Design the open case that carries a quadcopter's cell and slides in at the tail. Datum: x = 0 on the centre line, y rearward, z up from the floor.

- Cell: 25 × 42 × 7.5 mm on a 0.5 mm pad, 14.5 g, with leads at its front.
- Socket at the front: 12 × 5.5 × 4.6 mm, face at y = -7.2, centre at z = 23.2. Grooves in its sides, 0.7 mm deep and 1.2 mm wide, are centred on y = -5.5.
- Bay: side rails at x = ±14.15, floor rails at z = 15.5, end stop at y = -6, roof at z = 26.75. A separate lid needs 1.1 mm under that roof.
- Tail wall: y = 47.4 to 48.5. Its opening is 28.4 mm wide, and 36.1 mm wide above z = 19.2.
- It must stay in against 1 N rearward and come out with two fingers, no tools.
- Repeated use by beginners; 100,000 a year.

The wider upper part of the tail opening leaves room for a latch on each side, so I mould both in one piece with the case. ABS is stiff enough for the walls and lets the latches flex.

The case is 28 mm wide and runs from y = -6 to 52.5, with 1 mm walls and floor. Its front end meets the bay's stop, so the socket takes only the friction of the blades. The nose tapers by 0.7 mm a side and its lower edge is bevelled, to find the bay.

Each latch is 2 mm thick and springs from a gusset that keeps the case's wall from giving. A 0.7 mm barb catches about half a millimetre inside the tail wall. Ribbed pads stand 6.5 mm out of the tail for the fingers. A heel meets the case after about 1.15 mm, before a hard squeeze can overbend the latch.

A notch in the front wall fits the socket's grooves. Everything has draft toward the floor, so the injection mould opens straight.

CAD program (CadQuery, mm):

```python
"""Battery tray. Each latch has a gusset that keeps the case's wall from giving, a barb behind the tail's wall, a ribbed finger pad, and a heel that stops on the case before the arm is overbent."""

import math
import cadquery as cq

WALL = 1.1
TAIL_Y = 48.5
CASE_HALF = 14
CASE_FRONT = -6
CASE_REAR = 52.5
CASE_BOTTOM = 15.7
CASE_RIM = 25.5
CASE_WALL = 1.0
CASE_LEAD = 0.7
LATCH_X = 15.9
LATCH_THICK = 2
LATCH_ROOT = 34.5
LATCH_Z = 19.5
BARB = 0.7
LATCH_STOP = 0.75
PAD_END, PAD_RIB, PAD_PITCH = 55, 0.6, 1.8  # the latches' ribbed finger pads
SOCKET = (12, 5.5, 4.6)


def tan(degrees):
    return math.tan(math.radians(degrees))


def whole(half):
    """The left half of an outline, closed by its mirror image."""
    return [*half, *((-x, *rest) for x, *rest in half[::-1])]


def outline(corners, z, grow=0.0):
    """The anticlockwise outline through corners (x, y and maybe a radius), each side moved out by grow."""
    points, ends = [cq.Vector(c[0], c[1], 0) for c in corners], []
    for k, at in enumerate(points):
        a = (at - points[k - 1]).normalized()
        b = (points[(k + 1) % len(points)] - at).normalized()
        turn, radius = a.cross(b).z, sum(corners[k][2:])
        at = at + (a - b) * (grow / turn)
        if radius:
            radius += math.copysign(grow, grow * turn)
            half = (math.pi - a.getAngle(b)) / 2
            leg = radius / math.tan(half)
            middle = at + (b - a).normalized() * (radius / math.sin(half) - radius)
            ends.append([at - a * leg, middle, at + b * leg])
        else:
            ends.append([at])

    wire = cq.Workplane("XY", origin=(0, 0, z)).moveTo(ends[0][0].x, ends[0][0].y)
    for k, corner in enumerate(ends):
        if k:
            wire = wire.lineTo(corner[0].x, corner[0].y)
        if len(corner) > 1:
            wire = wire.threePointArc((corner[1].x, corner[1].y), (corner[2].x, corner[2].y))
    return wire.close().val()


def prism(corners, true_z, other_z, draft=0.0):
    """An upright prism on an outline that holds at true_z; it narrows by the draft toward other_z."""
    far = -tan(draft) * abs(other_z - true_z)
    return cq.Workplane(obj=cq.Solid.makeLoft([outline(corners, true_z), outline(corners, other_z, far)], True))


def case_plan(inset=0.0):
    """Its nose is tapered, to find the bay."""
    half, front, rear, radius = CASE_HALF - inset, CASE_FRONT + inset, CASE_REAR - inset, 1.5 - inset
    return whole([(half - CASE_LEAD, front, radius), (half, CASE_FRONT + 4, 5), (half, rear, radius)])


def tray_notch():
    half = SOCKET[0] / 2 - 0.65
    corners = [(-half, CASE_FRONT - 1), (half, CASE_FRONT - 1), (half, CASE_FRONT + 2), (-half, CASE_FRONT + 2)]
    return prism(corners, CASE_RIM - SOCKET[2], CASE_RIM + 0.5, -1)


outer, catch, heel = LATCH_X + LATCH_THICK, TAIL_Y - WALL - 0.6, CASE_REAR - 1.5
ribs = [(outer + out, PAD_END - k * PAD_PITCH - back) for k in (2, 1, 0) for out, back in ((0, 1.4), (PAD_RIB, 0.6), (PAD_RIB, 0.2), (0, 0))]
latch = prism(
    [(CASE_HALF - 0.6, LATCH_ROOT - 8), (LATCH_X - 0.7, LATCH_ROOT - 3.7), (outer, LATCH_ROOT - 2.2, 1), (outer, catch - 3), (outer + BARB, catch - 0.5), (outer + BARB, catch), (outer, catch), *ribs,
     (LATCH_X, PAD_END, 0.5), (LATCH_X, heel + 1), (LATCH_X - LATCH_STOP, heel), (LATCH_X - LATCH_STOP, heel - 1), (LATCH_X, heel - 2), (LATCH_X, LATCH_ROOT, 0.7), (CASE_HALF - 0.6, LATCH_ROOT)],
    CASE_RIM, LATCH_Z, 0.6,
)
nose = (
    cq.Workplane("YZ")
    .polyline([(CASE_FRONT - 1, CASE_BOTTOM - 1), (CASE_FRONT + CASE_LEAD + 1, CASE_BOTTOM - 1), (CASE_FRONT - 1, CASE_BOTTOM + CASE_LEAD + 1)])
    .close()
    .extrude(70, both=True)
)
tray = (
    prism(case_plan(), CASE_RIM, CASE_BOTTOM, 0.6)
    .cut(nose)
    .union(latch)
    .union(latch.mirror("YZ"))
    .cut(prism(case_plan(CASE_WALL), CASE_RIM, CASE_BOTTOM + CASE_WALL, 0.6))
    .cut(tray_notch())
)

result = tray
```
